This slide carries the moving contacts and armature of a 400 V motor switch. It travels 4 mm inward.

Datum: centre of the case floor it rests on; depths run inward.

- Guides: side walls 27.8 mm left and right; ribs 6.3 mm apart. Behind depth 9.5, each pole has a chamber 8.3 mm wide.
- Start stem, 13.5 mm left: shoulder at depth 1.4, neck 2.2 x 1.5 mm long, barb 3 mm wide. It snaps in and pushes with up to 100 N.
- Rocker end: 2.6 mm round, on centre at depth 3.5. It pulls the carrier back, with 125 N if contacts have welded.
- Armature: 8.4 x 24.2 x 7.5 mm, face at depth 20.5, free to lie flat. The magnet holds it with about 62 N; its rings leave 4.1 mm between them.
- Four bridges, 14.3 and 23.7 mm left and right, at depth 19.5: 5.2 x 1.2 mm, waist 4 mm. Springs: 4 mm across, 6 mm long.
- Return springs: 2.3 mm bore, 7.1 mm left and right, from depth 13.5.
- Damp air, arcs; 50,000 a year.

Everything that moves with the contacts hangs on this piece, and it has to stay free in narrow guides in damp air. Glass-filled PBT V0 takes up little water, so it keeps its size, and it insulates between the poles.

Nearly all of the shape is one outline, 6 mm thick. The mould opens along the windows and needs no slides.

Each bridge enters a 5.6 mm opening and moves inward into a 4.4 mm one, where its waist locks it lengthwise. The armature has 0.2 mm of float behind a strap 3.5 mm wide and 1.6 mm thick. Tearing it off the magnet bends the strap to about 62 x 8.7 / 8 / 1.49 = 45 MPa.

The start push is off centre and tilts the carrier. Two pads, 0.4 mm high on the left-hand runner and 0.25 mm on the tower behind it, take up the play there, so it stays nearly square and the poles close together.

The rocker pulls on a 2 mm lip: 125 x 1.9 / 4 = 59 MPa. The jaws for the barb are 1.1 mm thick, so they can spring open.

The model, in CadQuery:

```python
"""Contact carrier. z runs inward, and the case floor lies at z = 1.5, so z is the depth plus 1.5."""

import cadquery as cq

PLAY = 0.2
BUTTON_X = 13.5
STROKE = 4
STOP_STROKE = 5.3
TANG_W = 2.2
TANG_L = 1.5
BARB_W = 3
CASE_WALL = 1.5
CASE_JOINT = 11
POLES = (-23.7, -14.3, 14.3, 23.7)
CARRIER_H, CARRIER_BACK, CARRIER_END, TOWER_W, RUNNER_T, STRAP_W = 6, 15, 23.6, 7.3, 2.4, 3.5
RUNNER_PAD, TOWER_PAD = 0.4, 0.25
BRIDGE_Z = 21
BRIDGE_W = 5.2
BRIDGE_WAIST = 4
BRIDGE_T = 1.2
RETURN_SPRINGS, RETURN_PEG = [(-7.1, 0), (7.1, 0)], 2
STACK_ROOM = 8.7
ARMATURE_FACE = 22
ARMATURE_T = 7.5
PIVOT_X = 6
PIVOT_Z = 7
ROCKER_END = 2.6
LEVERAGE = (BUTTON_X - PIVOT_X) / PIVOT_X
STEM_END = PIVOT_Z + LEVERAGE * STROKE / 2 - ROCKER_END / 2 - STOP_STROKE


def bar(w, h, *at):
    """Rectangles standing on the points (x, z), as deep as the carrier."""
    return (
        cq.Workplane("XZ")
        .pushPoints([(x, z + h / 2) for x, z in at])
        .rect(w, h)
        .extrude(CARRIER_H / 2, both=True)
    )


jaw = PIVOT_Z - STROKE / 2 - ROCKER_END / 2 - 0.1
carrier = (
    bar(2 * POLES[3], CARRIER_BACK - CASE_JOINT, (0, CASE_JOINT))
    .union(bar(STACK_ROOM + 2, ARMATURE_FACE - CASE_JOINT, (0, CASE_JOINT)))
    # the armature floats, and so lies flat on the poles
    .cut(bar(STACK_ROOM, ARMATURE_T + PLAY, (0, ARMATURE_FACE - ARMATURE_T - PLAY)))
    # runners keep it square
    .union(bar(RUNNER_T, CASE_JOINT - CASE_WALL, *[(i * (POLES[3] + (TOWER_W - RUNNER_T) / 2), CASE_WALL) for i in (-1, 1)]))
    # a window for each bridge, narrow at its waist
    .union(bar(TOWER_W, CARRIER_END - CASE_JOINT, *[(x, CASE_JOINT) for x in POLES]))
    # The start button's push leans the carrier on two pads, square, so the poles close together; the play is all opposite them
    .union(bar(2 * RUNNER_PAD, 2, (POLES[0] - TOWER_W / 2, CASE_WALL)))
    .union(bar(2 * TOWER_PAD, 2, (POLES[0] + TOWER_W / 2, CARRIER_END - 2)))
    .cut(bar(BRIDGE_W + 2 * PLAY, 3.7, *[(x, CARRIER_BACK) for x in POLES]))
    .cut(bar(BRIDGE_WAIST + 2 * PLAY, BRIDGE_Z + BRIDGE_T - CARRIER_BACK, *[(x, CARRIER_BACK) for x in POLES]))
    # jaws that snap over the start button's barb
    .union(bar(BARB_W + 2.3, CASE_JOINT - STEM_END, (-BUTTON_X, STEM_END)))
    .cut(bar(TANG_W + 0.1, TANG_L, (-BUTTON_X, STEM_END)))
    .cut(bar(BARB_W + 0.1, CASE_JOINT - STEM_END - TANG_L, (-BUTTON_X, STEM_END + TANG_L)))
    # fork for the rocker
    .union(bar(6.6, CASE_JOINT - jaw + 2, (-2.1, jaw - 2)))
    .cut(bar(3.8, ROCKER_END + PLAY, (0, jaw)))
    .cut(bar(2, 2.4, (-1.4, CASE_JOINT - 2.4)))
)

# strap over the armature, between the shading rings
strap = (
    cq.Workplane("XY", origin=(0, 0, ARMATURE_FACE))
    .rect(STACK_ROOM + 2, STRAP_W)
    .extrude(CARRIER_END - ARMATURE_FACE)
)

# spring pegs
back = cq.Workplane("XY", origin=(0, 0, CARRIER_BACK))
contact_pegs = back.pushPoints([(x, 0) for x in POLES]).circle(2.5 / 2).extrude(1, taper=10, combine=False)
return_pegs = back.pushPoints(RETURN_SPRINGS).circle(RETURN_PEG / 2).extrude(1, taper=10, combine=False)
for peg in contact_pegs.solids().vals() + return_pegs.solids().vals():
    carrier = carrier.union(cq.Workplane(obj=peg))

result = carrier.union(strap)
```
